A small hydraulic cylinder swings the saw bar of a tree harvester head, and this pin anchors its fixed end under a steel deck. Measured down from the deck's top face, a 25 mm bore runs through deck and boss to 30 mm; the cylinder's greased eye, also 25 mm in bore, lies from 30.5 to 71.5 mm. Nothing supports the pin below the eye, where the parked saw chain leaves 44 mm of room; with the bar swung out, there are 131 mm down to the saw box's floor. The cylinder pushes with up to 7.5 kN, square to the pin, and its eye must stay free to swing. Sawdust and water get everywhere, and the pin has to come out with hand tools. The yearly need is 80.

The pin is a cantilever. It can sink 3 mm, until its washer rests on the deck, and 7.5 kN then acts 24 mm below the boss. That makes 180 Nm, or about 118 MPa in a 25 mm shank, which 42CrMo4 carries easily. It is turned from bar, then the shank is ground to 24.94 mm, 0.06 mm under the bores.

A 36 mm head, 10 mm high, holds the eye up and fits the room below. Two flats, 30 mm apart, take a spanner. The pin comes out downward and is 113.5 mm long, so the bar must be swung out, and the machine stopped, before the nut is undone. At the top, the shank ends in a shoulder and an M20 thread for a lock nut.

The shoulder lies 74.5 mm from the head, 3 mm more than the stack. The nut therefore tightens its washer against the pin, and never clamps the eye. Under the head, a small relief gives the grinding wheel room to run out.

The model, in CadQuery:

```python
"""Swing pin, drawn upside down: z = 0 is the head's face that carries the eye, and the thread points down."""

import cadquery as cq

SIDES = (-1, 1)
PLATE = 15
RUN_FIT = 0.06  # pins are ground so much under size
LEAD_IN = 1
PIN = 25
PIN_THREAD = 20
PIN_PLAY = 3
DECK_Z = 200
DECK_TOP = DECK_Z + PLATE
SWING_RAM_Z = 164
base_wide = 41
PIN_RELIEF = 4


def undercut(d, z):
    """A relief for the grinding wheel, under a shoulder."""
    return [(d, z - 2), (d - 0.6, z - 2), (d - 0.6, z)]


size, grip = PIN, DECK_TOP - SWING_RAM_Z + base_wide / 2
across, high, flats, thread, tail = 36, 10, 30, PIN_THREAD, 29
d, pitch, shoulder = size - RUN_FIT, 2.5, -grip - PIN_PLAY
root, tip = round(thread - 1.4 * pitch, 1), shoulder - tail
seat = shoulder - 2  # centres the washer
end = [
    (0, tip),
    (root, tip),
    (thread, tip + (thread - root) / 2),
    (thread, seat - PIN_RELIEF),
    (root, seat - PIN_RELIEF),
    (root, seat),
    (thread, seat),
    (thread, shoulder),
]
# corners (diameter, z)
corners = [
    *end,
    (d - 1, shoulder),
    (d, shoulder + LEAD_IN),
    *undercut(d, 0),
    (across, 0),
    (across, high - LEAD_IN),
    (across - 2 * LEAD_IN, high),
    (0, high),
]

pin = (
    cq.Workplane("XZ")
    .polyline([(diameter / 2, z) for diameter, z in corners])
    .close()
    .revolve(360, (0, 0), (0, 1))
)
beside_flats = (
    cq.Workplane("XY")
    .pushPoints([(0, side * (flats + across) / 2) for side in SIDES])
    .box(across, across, high, centered=(True, True, False))
)

result = pin.cut(beside_flats)
```
